At 7,000 rpm this rotor carries twelve 1.5 or 2 ml tubes (body 10.8 mm, rim 13, 39 long, 3 g full) and four strips of eight 0.2 ml tubes (pitch 9, shoulder 6.0, rim 7, 20 long), all hanging by their rims. Heights count from the foot of the hub it sits on. The hub is a cone of 12 degrees a side, radius 10.4 at height 0 and 8.0 at 11, with two opposed slots, 2.8 wide at the top and narrowing 3 degrees a side downward, that reach in to radius 5.6 and down to 2.5. Square to these, two sprung prongs, 6.9 wide, hook over an edge of radius 7.5 at height 16. The bowl leaves radius 69.5, down to height -19, and a seal reaches -2 within radius 24. Users lift the rotor off to wipe it with ethanol. Make 20,000 a year.

Each full tube pulls 73 N at 45 mm radius. Glass-filled nylon is stiff and strong for its weight, and moulding forms all 44 holes at once.

The large holes, 11.0 mm, sit at radius 32 in a 45 degree cone; 39 mm tubes then end near radius 60. Twelve tubes put 12 x 73 / 2π = 139 N of hoop tension in the cone. Between hole edges and rims it has about 8 x 2.8 mm of section, so the mean is 6 MPa. Bending and the rotor's own mass come on top, and a spin test must prove it.

A strip is straight, so the rim above is a square with four rows of 6.2 mm holes, leaning 50 degrees. Its corners are trimmed to about radius 59. The end tubes reach radius 66, inside the bowl.

The mould halves meet on small flats inside every hole, so no slides are needed. The boss has the matching taper, two keys that taper like the slots, and a 2.5 mm top plate whose D-shaped hole the prongs grip.

The part in CadQuery (millimetres):

```python
"""Rotor. The hub's foot, from which the brief counts heights, is at z = 63."""

from math import cos, radians, sin, sqrt, tan
import cadquery as cq

WALL = 2.5
SIDES = (1, -1)
ROTOR_T, SEAT_Z, DISH_Z, DECK_Z, BOSS_Z = 2.8, 63, 72, 85.5, 79
DISH_R, BOSS_R, BORE_R, BORE_Z, FLAT_Y = 24, 11.5, 7.5, BOSS_Z - WALL, -3.6
TUBES, TUBE_D, TUBE_R, CONE = 12, 11, 32, 45  # tube 1.5 and tube 2 holes
STRIP, STRIP_D, STRIP_PITCH = 8, 6.2, 9  # tube 0.2 holes, pitch 9
DECK, DECK_FLAT, FLANGE, FLANGE_W, TRIM_R = 39.2, 35.5, 50, 9.5, 56.5
TUBE_SEAT = cq.Plane((TUBE_R, 0, DISH_Z + TUBE_R - DISH_R), (1, 0, 1), (-1, 0, 1))
FLANGE_PLANE = cq.Plane((DECK, 0, DECK_Z), (cos(radians(FLANGE)), 0, sin(radians(FLANGE))), (-sin(radians(FLANGE)), 0, cos(radians(FLANGE))))
STRIP_SEAT = cq.Plane(FLANGE_PLANE.toWorldCoords((FLANGE_W / 2, 0, 0)), FLANGE_PLANE.xDir, FLANGE_PLANE.zDir)
SHUT_OFF = 4  # lean of the faces on which the mould's halves meet in each hole
TAPER = 12
KEY_W = 2.8
KEY_R = 5.8
KEY_Z = 68.5


def turned(points):
    """An outline of (radius, z), revolved about Z."""
    return cq.Workplane("XZ").polyline(points).close().revolve(360, (0, 0, 0), (0, 1, 0))


def prism(points, width):
    """An outline of (x, z), extruded evenly to both sides of the XZ plane."""
    return cq.Workplane("XZ", origin=(0, width / 2, 0)).polyline(points).close().extrude(width)


def rotor_hole(seat, d, slope):
    """A bore square to the wall, with the two flats on which the mould's halves meet."""
    jump, t = ROTOR_T * tan(radians(slope + SHUT_OFF)) / 2, ROTOR_T
    bore = cq.Workplane("XY", origin=(0, 0, -t - 0.3)).circle(d / 2).extrude(t + 1.2)
    flats = prism([(-0.3, 0.9), (jump + 0.3, 0.9), (jump + 0.3, 0), (0.3, -t), (0.3, -t - 0.3), (-jump - 0.3, -t - 0.3), (-jump - 0.3, -t), (-0.3, 0)], d + 0.1)
    return bore.union(flats).val().moved(seat.location)


def rotor_tray(points):
    """A square with round corners, from its section through one side."""
    low, high = points[0][1], points[-1][1]
    section = [(DECK_FLAT, low), *points, (DECK_FLAT, high)]
    plane = cq.Workplane("XZ", origin=(0, DECK_FLAT, 0))
    side = plane.polyline(section).close().extrude(2 * DECK_FLAT)
    corner = plane.polyline(section).close().revolve(90, (DECK_FLAT, 0, 0), (DECK_FLAT, 1, 0))
    tray = cq.Workplane("XY", origin=(0, 0, low)).rect(2 * DECK_FLAT, 2 * DECK_FLAT).extrude(high - low)
    for k in range(4):
        for piece in (side, corner):
            tray = tray.union(piece.rotate((0, 0, 0), (0, 0, 1), 90 * k))
    return tray


def on_flange(along, out=0):
    p = FLANGE_PLANE.toWorldCoords((along, 0, -out))
    return (p.x, p.z)


def on_taper(z, out=0):
    return (BORE_R + (BORE_Z - z) * tan(radians(TAPER)) + out, z)


under, rise, heel = DISH_Z - ROTOR_T, DECK_Z - DISH_Z, ROTOR_T * tan(radians(CONE / 2))
rotor = rotor_tray([on_flange(-ROTOR_T * tan(radians(FLANGE / 2)), ROTOR_T), on_flange(FLANGE_W, ROTOR_T), on_flange(FLANGE_W), on_flange(0)])
rotor = rotor.intersect(turned([(0, DECK_Z - 4), (TRIM_R + 6, DECK_Z - 4), (TRIM_R - 0.3, DECK_Z + 8), (0, DECK_Z + 8)]))
rotor = rotor.union(
    turned([(0, under), (DISH_R + heel, under), (DISH_R + heel + rise, DECK_Z - ROTOR_T), (0, DECK_Z - ROTOR_T)])
    .edges("<Z").fillet(3)
)
rotor = rotor.cut(
    turned([(0, DISH_Z), (DISH_R, DISH_Z), (DISH_R + rise, DECK_Z), (0, DECK_Z)])
    .edges("<Z").fillet(2)
)

tube_hole = rotor_hole(TUBE_SEAT, TUBE_D, CONE)
rotor = rotor.cut(
    cq.Workplane("XY").polarArray(0, 180 / TUBES, 360, TUBES).eachpoint(lambda loc: tube_hole.moved(loc))
)
strip_hole = rotor_hole(STRIP_SEAT, STRIP_D, FLANGE)
row = cq.Workplane("XY").rarray(1, STRIP_PITCH, 1, STRIP).eachpoint(lambda loc: strip_hole.moved(loc))
for k in range(4):
    rotor = rotor.cut(row.rotate((0, 0, 0), (0, 0, 1), 90 * k))

# Boss with a D hole above
rotor = rotor.union(
    turned([(0, SEAT_Z), (BOSS_R + 0.9, SEAT_Z), (BOSS_R + 1, under), (BOSS_R, DISH_Z), (BOSS_R - 0.2, BOSS_Z), (0, BOSS_Z)])
    .edges(">Z").fillet(1.5)
)
rotor = rotor.cut(turned([(0, SEAT_Z), on_taper(SEAT_Z, 0.5), on_taper(SEAT_Z + 1), on_taper(BORE_Z), (0, BORE_Z)]))
for s in SIDES:
    key = (
        cq.Workplane("YX", origin=(0, s * (KEY_R + BOSS_R - 1) / 2, BORE_Z))
        .rect(BOSS_R - 1 - KEY_R, KEY_W)
        .extrude(BORE_Z - KEY_Z, taper=3)
    )
    rotor = rotor.union(key)
flat_x = sqrt(BORE_R**2 - FLAT_Y**2)
rotor = rotor.cut(
    cq.Workplane("XY", origin=(0, 0, BORE_Z))
    .moveTo(-flat_x, FLAT_Y)
    .lineTo(flat_x, FLAT_Y)
    .threePointArc((0, BORE_R), (-flat_x, FLAT_Y))
    .close()
    .extrude(WALL)
)

result = rotor
```
